Each rear wheel of a tracked pool cleaner drives a rubber track and is itself driven from inside. Take x from the robot's centre plane. The track is 25 mm wide from x 149.5, with a 3.5 mm band and inner lugs 4 mm high at 11.7 mm pitch, and should run at about 67 mm pitch radius. A pinion of 16 teeth, module 1.5, turns 45.25 mm from the wheel's axis at x 147.6 to 153.9, and can carry 0.9 N m. A flanged bush, 22.2 mm outside and tapering 0.55 degrees a side, is pressed in from x 148.6 to 171. The plate behind the wheel reaches 57.5 mm from its axis. A closing disc, 130 mm across with its face at x 181, must snap on at six catches 52.7 mm from the axis and turn with the wheel. A hard landing puts 300 N on it, among sand and chlorine. 40,000 a year.

Drum, ring gear, hub and snap hooks are one moulding in acetal, which suits gear teeth that run wet and hooks that must spring.

Thirty-six ribs at 11.7 mm give a pitch radius of 67.0 mm. They stand 4.3 mm above the drum, so the band rests on them and the lugs drop between. A 2 mm flange guides the track on the inside; the disc guards the outside.

The pinion's place asks for a ring of 76 teeth, cut 8 mm deep behind the web. At 0.9 N m the wheel gets 4.3 N m, and each tooth pair carries 75 N.

The web is 2.5 mm thick, and six spokes, 8 mm high, carry a landing from drum to hub. The hub's bore tapers with the bush and grips it by 0.08 mm. Six hooks stand on the web, each over a window through which the core forms its barb. An 11 mm key on the drum's end turns the disc, so the hooks only hold it on. A skirt runs inward round the plate.

CAD program (CadQuery, mm):

```python
"""Rear wheel, built about its own axis z. Heights along z are the brief's x, the distance from the robot's centre plane."""

import math
import cadquery as cq


def polar(radius, angle, centre=(0, 0)):
    return centre[0] + radius * math.cos(math.radians(angle)), centre[1] + radius * math.sin(math.radians(angle))


def heading(a, b):
    return math.degrees(math.atan2(b[1] - a[1], b[0] - a[0]))


WALL, DRAFT, LOW_DRAFT = 2.5, 1, 0.6
PRESS = 0.08
TRACK_PITCH = 11.7
TRACK_X = 149.5
TRACK_BAND = 3.5
REAR_RIBS, RIB_W, RIB_H = 36, 2.6, 4.3
REAR_R = REAR_RIBS * TRACK_PITCH / (2 * math.pi)
WHEEL_X, WHEEL_END, WHEEL_SKIRT_X, WHEEL_WEB_X, DRUM_WALL = 147.2, 175.7, 132, 155.2, 2.8
RING_M = 1.5
REAR_RING = 76
POST_X = 146.8
POST_END = 171.3
BUSH_D = 22
BUSH_FLANGE = 1.5
HUB_D = 27.5
DISC_X = 181
REAR_DISC_D = 130
DISC_WINDOWS, DISC_KEY = (0.81, 4.2, 30), 11
CATCH_X = 172
HOOK_W = 3
HOOK_BARB = 0.65
BACKLASH = 0.2


def turned(*points):
    """A body of revolution about z through the points (radius, z)."""
    return cq.Workplane("XZ").polyline(points).close().revolve(360, (0, 0, 0), (0, 1, 0))


def boss(d, root, tip, draft=DRAFT):
    """A round boss, d across at root, that narrows by its draft toward tip."""
    r = d / 2 - abs(tip - root) * math.tan(math.radians(draft))
    return turned((0, root), (d / 2, root), (r, tip), (0, tip))


def bore(d, mouth, floor, draft, lead):
    """A cored hole, d across at mouth, that narrows by its draft toward floor; lead: a chamfer at the mouth."""
    r = d / 2 - abs(floor - mouth) * math.tan(math.radians(draft))
    return turned((0, mouth), (d / 2 + lead, mouth), (d / 2, mouth + lead), (r, floor), (0, floor))


def raised(points, root, tip, draft=0):
    """An outline extruded from the height root to tip, narrowing by its draft."""
    return cq.Workplane("XY", origin=(0, 0, root)).polyline(points).close().extrude(tip - root, taper=draft)


def around(body, count, start=0):
    """Copies of a body, evenly spaced about z."""
    return cq.Workplane("XY").polarArray(0, start, 360, count).eachpoint(lambda loc: body.val().moved(loc))


def bar(a, b, width):
    """The outline of a straight rib from a to b."""
    way = heading(a, b)
    return [polar(width / 2, way + turn, end) for end, turn in ((a, 90), (a, -90), (b, -90), (b, 90))]


def ring_room(count, module, root_z, tip_z):
    """The room inside an involute ring gear, with a gap on +x."""
    pitch = count * module / 2
    base, tip, root = pitch * math.cos(math.radians(20)), pitch + module * 1.35, pitch - module * 0.8

    def roll(r):
        a = math.acos(min(base / r, 1))
        return math.tan(a) - a

    def half(r):
        return math.degrees((math.pi * module / 2 + BACKLASH * 2) / (2 * pitch) + roll(pitch) - roll(r))

    middle = (root + tip) / 2
    room = cq.Workplane("XY", origin=(0, 0, root_z))
    for k in range(count):
        def at(r, side):
            return polar(r, 360 * k / count + side * half(r))

        room = room.lineTo(*at(root, -1)) if k else room.moveTo(*at(root, -1))
        room = (
            room.threePointArc(at(middle, -1), at(tip, -1))
            .lineTo(*at(tip, 1))
            .threePointArc(at(middle, 1), at(root, 1))
        )
    return room.close().extrude(tip_z - root_z)


def drum_r(radius):
    return radius - TRACK_BAND / 2 - RIB_H


def hook_window(diameter):
    """The window in a wheel's web through which the underside of a hook is moulded."""
    at = DISC_WINDOWS[0] * diameter / 2
    return bar((at + 0.1, 0), (at + 2, 0), HOOK_W + 0.4)


def hook(diameter):
    """One of the six arms that hold a disc"""
    at = DISC_WINDOWS[0] * diameter / 2

    def run(*sections):
        wires = [
            cq.Wire.makePolygon(
                [cq.Vector(x, y, z) for x, y in bar((at + inner, 0), (at + outer, 0), HOOK_W + wider)], close=True
            )
            for z, inner, outer, wider in sections
        ]
        return cq.Workplane(obj=cq.Solid.makeLoft(wires, True))

    arm = run((WHEEL_WEB_X + WALL, -2.4, 0.1, 0.4), (CATCH_X + 0.1, -1.5, 0.3, 0))
    barb = run((CATCH_X + 0.1, -1.5, 0.4 + HOOK_BARB, 0), (CATCH_X + 2.6, -1.4, 0.1, -0.1))
    return arm.union(barb)


radius = REAR_R
ribs = REAR_RIBS
ring = REAR_RING
inner_end = WHEEL_SKIRT_X
disc_d = REAR_DISC_D

out, flange, web = drum_r(radius), TRACK_X - 0.3, WHEEL_WEB_X + WALL
inside, lean = out - DRUM_WALL, math.tan(math.radians(LOW_DRAFT))
rim, mouth = out - lean * (WHEEL_END - flange), inside + lean * (WHEEL_END - web)
sleeve = (ring / 2 + 1.6) * RING_M
skirt = [
    (sleeve, WHEEL_X),
    (sleeve + lean * (WHEEL_X - inner_end), inner_end),
    (sleeve + DRUM_WALL - lean * (WHEEL_X - inner_end), inner_end),
    (sleeve + DRUM_WALL, WHEEL_X),
]

drum = turned(
    (0, WHEEL_X),
    *skirt,
    (radius, WHEEL_X),
    (radius, flange),
    (out, flange),
    (rim, WHEEL_END),
    (mouth + 0.4, WHEEL_END),
    (mouth, WHEEL_END - 0.5),
    (inside, web),
    (0, web),
)
drum = drum.cut(ring_room(ring, RING_M, WHEEL_X, WHEEL_WEB_X))
drum = drum.union(around(raised(bar((out - 1.5, 0), (out + RIB_H, 0), RIB_W), flange, WHEEL_END, LOW_DRAFT), ribs))
drum = drum.union(boss(HUB_D, WHEEL_WEB_X, POST_X + 0.3 + BUSH_FLANGE))
drum = drum.union(boss(HUB_D, web, POST_END - 0.3))

# spokes
drum = drum.union(around(raised(bar((HUB_D / 2 - 1.5, 0), (inside + 1, 0), 1.9), web, web + 8, DRAFT), 6))
drum = drum.cut(bore(BUSH_D - PRESS + 0.22, POST_X + 0.3 + BUSH_FLANGE, POST_END - 0.3, 0.55, 0.5))

drum = drum.cut(around(raised(hook_window(disc_d), WHEEL_WEB_X, web), 6, DISC_WINDOWS[2]))
drum = drum.union(around(hook(disc_d), 6, DISC_WINDOWS[2]))

key_in, side = mouth + 0.4, DISC_KEY / 2
key_in_x, key_out_x = math.sqrt(key_in**2 - side**2), math.sqrt(rim**2 - side**2)
key = (
    cq.Workplane("XY", origin=(0, 0, WHEEL_END))
    .moveTo(key_in_x, -side)
    .lineTo(key_out_x, -side)
    .threePointArc((rim, 0), (key_out_x, side))
    .lineTo(key_in_x, side)
    .threePointArc((key_in, 0), (key_in_x, -side))
    .close()
    .extrude(DISC_X - 0.5 - WHEEL_END, taper=DRAFT)
)

result = drum.union(key)
```
